Customers bolt their fixtures, with up to 10 kg of work, to the moving table of a benchtop dispensing robot built 400 times a year; the fixtures use M4 screws on a 25 mm grid and two 4 mm pins 150 mm apart. From the table's centre, the needle reaches 84.7 mm to each side, 60.7 mm forward and 108.7 mm back at every angle. Below are two 7 mm wide rails of a saddle, centred 57 mm left and right and running from 60 mm in front to 30 mm behind, each with M4 threads 25 mm in front of and behind the table's centre and a 4 mm pin level with that centre.

The needle's reach sets the width and the front edge: 168 x 120 mm lies just inside it there, and 48.7 mm inside it at the back, so every spot on the table can be glued from any direction.

I mill it from 8 mm 6061 plate. Across the 107 mm between the saddle's rails, 100 N in the middle bends it only about 0.01 mm. The thickness also gives fixture screws 8 mm of M4 thread, and lets the four fastening screws sink 4.2 mm below the surface with 3.8 mm left under their heads.

Twenty-four M4 holes form the grid, six by four, and a reamed hole and a slot, 75 mm to the left and right of the centre, take the fixture's pins. The saddle's pins enter one round hole and one slot, so the table goes back to its place without forcing. The fixture's pins need the same: in two round holes, only 0.02 mm wider than the pins, a fixture whose pitch is off by more than 0.02 mm would jam, and 10 °C of warming alone shifts a steel one by nearly that much. So their slot is 5.2 mm long and 4.04 mm wide and points at the round hole, which lets the pitch be off by 0.6 mm either way.

The model, in build123d:

```python
"""Table."""

import math
from typing import NamedTuple
from build123d import *

UP = (0, 0, 1)
SIDES = (-1, 1)
CUT = Mode.SUBTRACT
SADDLE_W = 121
RISER_T = 7
TABLE_W, TABLE_D, TABLE_T = 168, 120, 8
TABLE_GRID, TABLE_DOWEL_X = 25, 75  # fixture holes
CAP = "ISO4762"
SUNK = "ISO10642"
CLEARANCE = {3: 3.4, 4: 4.5, 5: 5.5, 6: 6.6}
COUNTERBORE = {3: 6.2, 4: 8.0, 5: 9.5, 6: 11.0}
DOWEL_D = 4
DOWEL_L = 12
DOWEL_FIT = 0.02
DOWEL_FREE = DOWEL_D + DOWEL_FIT
DOWEL_DEPTH, DOWEL_SLOT = DOWEL_L / 2 + 2, (DOWEL_D + 1.2, DOWEL_D + 2 * DOWEL_FIT)  # the slot takes the second pin of each pair


class Fixing(NamedTuple):
    """Like screws: standard, thread, length, the thickness that they clamp, and the seats of their heads."""
    kind: str
    d: int
    length: float
    grip: float
    seats: list

    def on(self, *places):
        return self._replace(seats=[place * seat for place in places for seat in self.seats])

    def side(self, sign):
        return self._replace(seats=[seat for seat in self.seats if seat.position.X * sign > 0])

    @property
    def name(self):
        return f"{self.kind} M{self.d}x{self.length}"


def facing(way, points):
    return [Plane(point, z_dir=way).location for point in points]


TABLE_SCREWS = Fixing(CAP, 4, 12, 3.8, facing(UP, [(i * (SADDLE_W - RISER_T) / 2, j * 25, 3.8) for i in SIDES for j in SIDES]))
TABLE_DOWELS = facing(UP, [(s * (SADDLE_W - RISER_T) / 2, 0, 0) for s in SIDES])


def rod(d, z, places=((0, 0),), mode=Mode.ADD):
    """Cylinders from z[0] to z[1] along the z of each place."""
    with Locations(*places), Locations((0, 0, (z[0] + z[1]) / 2)):
        Cylinder(d / 2, abs(z[1] - z[0]), mode=mode)


def drill(places, d, depth):
    rod(d, (-depth, 0), places, CUT)


def prism(sketch, z, plane=Plane.XY, mode=Mode.ADD):
    """The sketch, extruded from z[0] to z[1] along the plane's normal."""
    extrude(plane.offset(z[0]) * sketch, z[1] - z[0], dir=plane.z_dir, mode=mode)


def window(x, y, radius):
    """A rounded rectangle between two values on each axis; one number is a size about the origin."""
    (x0, x1), (y0, y1) = [sorted(v) if isinstance(v, (tuple, list)) else (-v / 2, v / 2) for v in (x, y)]
    with BuildSketch() as sketch, Locations(((x0 + x1) / 2, (y0 + y1) / 2)):
        RectangleRounded(x1 - x0, y1 - y0, radius)
    return sketch.sketch


def slots(points, length, width, angle=0):
    with BuildSketch() as sketch, Locations(*[tuple(point)[:2] for point in points]):
        SlotOverall(length, width, rotation=angle)
    return sketch.sketch


def pass_holes(fixing, sunk=0.0):
    """Clearance holes, with a counterbore of that depth or the countersink for their heads."""
    drill(fixing.seats, CLEARANCE[fixing.d], fixing.grip)
    if sunk:
        rod(COUNTERBORE[fixing.d], (0, sunk), fixing.seats, CUT)
    if fixing.kind == SUNK:
        with Locations(*fixing.seats):
            Cone(0, 1.12 * fixing.d, 1.12 * fixing.d, align=(Align.CENTER, Align.CENTER, Align.MAX), mode=CUT)


def dowel_slot(pair):
    """Round the second pin of a pair, pointing at the first."""
    first = (pair[1].inverse() * pair[0]).position
    return slots([(0, 0)], *DOWEL_SLOT, math.degrees(math.atan2(first.Y, first.X)))


def free_dowels(pair, through=DOWEL_DEPTH):
    """A reamed hole and a slot, so that the pins' pitch is free."""
    rod(DOWEL_FREE, (0, through), pair[:1], CUT)
    prism(dowel_slot(pair), (0, through), Plane(pair[1]), CUT)


with BuildPart() as part:
    prism(window(TABLE_W, TABLE_D, 2), (0, TABLE_T))
    pass_holes(TABLE_SCREWS, TABLE_T - TABLE_SCREWS.grip)
    free_dowels(TABLE_DOWELS, TABLE_T)
    free_dowels(facing(UP, [(s * TABLE_DOWEL_X, 0, 0) for s in SIDES]), TABLE_T)  # for the fixture's pins
    with Locations((0, 0, TABLE_T)), GridLocations(TABLE_GRID, TABLE_GRID, 6, 4):
        Hole(2)  # M4

result = part.part
```
